This piece closes the wiring room at the back of a robot's servo motor and comes off whenever the connectors are reached. It seats on a flat face, taken as 0. The room's opening there is a circle of 52 mm radius round the motor's axis, with a neck 40 mm wide that runs up to 86 mm. A rubber gasket lies in a recess 3.8 mm wide round the opening. Four M5 threads, 12 mm deep, stand at (±28.5, ±55). Connectors and their bracket rise to 18 mm. The motor behind is 128 mm square, with a box 70 mm wide up to 93 mm above the axis. Each corner is cut back through (64, 27), (50, 27), (50, 37), (38, 49) and (38, 64), and beside the box along the same slant to (35, 52), so that a key reaches the frame screws at (±56, ±32). These outside sizes hold 33 mm below the seat; from there the sides lean in by 1.5 degrees toward the cover. The place is hosed down, must meet IP67 and gets knocked by passing loads; 800 are made a year.

The cover repeats the room's outline inside and the motor's outline outside, so it bears on metal all round the gasket and leaves no ledge. It is 24 mm high with a 4 mm roof, which puts the ceiling 2 mm above the tallest part of the wiring.

The screws sit close to the opening. I notch the outside around each and seat the heads at 16 mm, so they stay 3 mm below the roof where a passing load cannot catch them. Just over 3 mm of wall remains between notch and neck. M5 x 25 screws then reach 9 mm into the threads.

A deep shell with notches would waste most of a milled block, while a gravity die gives it in A356 with 1.5 degrees of draft. Only the sealing face is milled and four holes drilled, and the rest is painted as cast.

CAD program (CadQuery, mm):

```python
"""Motor rear cover. z runs along the motor's axis; the seat, 0 in the brief, lies at z = 280 and the roof at 304."""

import math
import cadquery as cq


MOTOR_W = 128
FRAME_TO = 247
REAR_TO = 280
COVER_TO = 304
FLAT, FLUTE, REAR_FLAT, REAR_FLUTE = 38, 49, 27, 50  # half the width of a side, and where the corner flute begins
BOX_HALF, BOX_TOP, BOX_R, DIE_DRAFT = 35, 93, 7, 1.5
COVER_SCREWS = [(x * 28.5, y * 55) for x, y in ((1, 1), (-1, 1), (-1, -1), (1, -1))]
COVER_HEAD_Z = 296
COVER_WALL = 4
NOTCH_R = 5.5
ROOM_R = 52
ROOM_HALF = 20
ROOM_TOP = 86
CLEAR = {4: 4.5, 5: 5.5, 8: 9, 14: 15}


def outline(points):
    """A sketch through rounded corners (x, y, radius)."""
    corners = [(x, y) for x, y, _ in points]
    sketch = cq.Sketch().polygon(corners + corners[:1])
    for x, y, r in points:
        sketch = sketch.reset().vertices(cq.selectors.NearestToPointSelector((x, y, 0))).fillet(r)
    return sketch.reset()


def symmetric(right):
    """An outline from its right half, which runs upward."""
    return right + [(-x, *rest) for x, *rest in right[::-1]]


HALF_W = MOTOR_W / 2
REAR_CORNER = [(HALF_W, REAR_FLAT, 5), (REAR_FLUTE, REAR_FLAT, 5), (REAR_FLUTE, FLAT + FLUTE - REAR_FLUTE, 6), (FLAT, FLUTE, 4), (FLAT, HALF_W, 5)]
BOX_SIDE = [(BOX_HALF, FLAT + FLUTE - BOX_HALF, 4), (BOX_HALF, BOX_TOP, BOX_R)]


def motor_section(corner):
    return symmetric([(x, -y, r) for x, y, r in corner[::-1]] + corner[:-2] + BOX_SIDE)


def room_section():
    """The connection room in rear shield and cover."""
    neck = math.sqrt(ROOM_R**2 - ROOM_HALF**2)
    return (
        cq.Sketch()
        .segment((ROOM_HALF, neck), (ROOM_HALF, ROOM_TOP))
        .segment((ROOM_HALF, ROOM_TOP), (-ROOM_HALF, ROOM_TOP))
        .segment((-ROOM_HALF, ROOM_TOP), (-ROOM_HALF, neck))
        .arc((-ROOM_HALF, neck), (0, -ROOM_R), (ROOM_HALF, neck))
        .assemble()
        .vertices()
        .fillet(6)
        .reset()
    )


def drafted(section, neutral, high, way=1):
    """A die-cast prism that has the section's size at the height neutral, and narrows along way."""
    return (
        cq.Workplane("XY", origin=(0, 0, neutral))
        .placeSketch(section)
        .extrude(high - neutral, taper=way * DIE_DRAFT)
    )


def rear_cover_body():
    """The cast shape."""
    room = drafted(room_section(), REAR_TO, COVER_TO - COVER_WALL).faces(">Z").edges().fillet(3)
    # the draft starts at the frame; the cover is what lies above the seat
    above_seat = cq.Workplane("XY", origin=(0, 0, REAR_TO)).box(300, 300, 100, centered=(True, True, False))
    body = (
        drafted(outline(motor_section(REAR_CORNER)), FRAME_TO, COVER_TO)
        .faces(">Z")
        .edges()
        .fillet(3)
        .intersect(above_seat)
        .cut(room)
    )
    for x, y in [p for p in COVER_SCREWS if p[0] > 0]:
        inner, outer, lowest = x - NOTCH_R, FLAT + 10, y - NOTCH_R - 10 * (y < 0)
        notch = outline([(outer, lowest, 2), (outer, y + NOTCH_R, 2), (inner, y + NOTCH_R, 5), (inner, lowest, 5)])
        pocket = drafted(notch, COVER_HEAD_Z, COVER_TO + 1, -1).faces("<Z").edges().fillet(1.2)
        body = body.cut(pocket).cut(pocket.mirror("YZ"))
    return body


screw_holes = (
    cq.Workplane("XY", origin=(0, 0, REAR_TO))
    .pushPoints(COVER_SCREWS)
    .circle(CLEAR[5] / 2)
    .extrude(COVER_TO - REAR_TO)
)

result = rear_cover_body().cut(screw_holes)
```
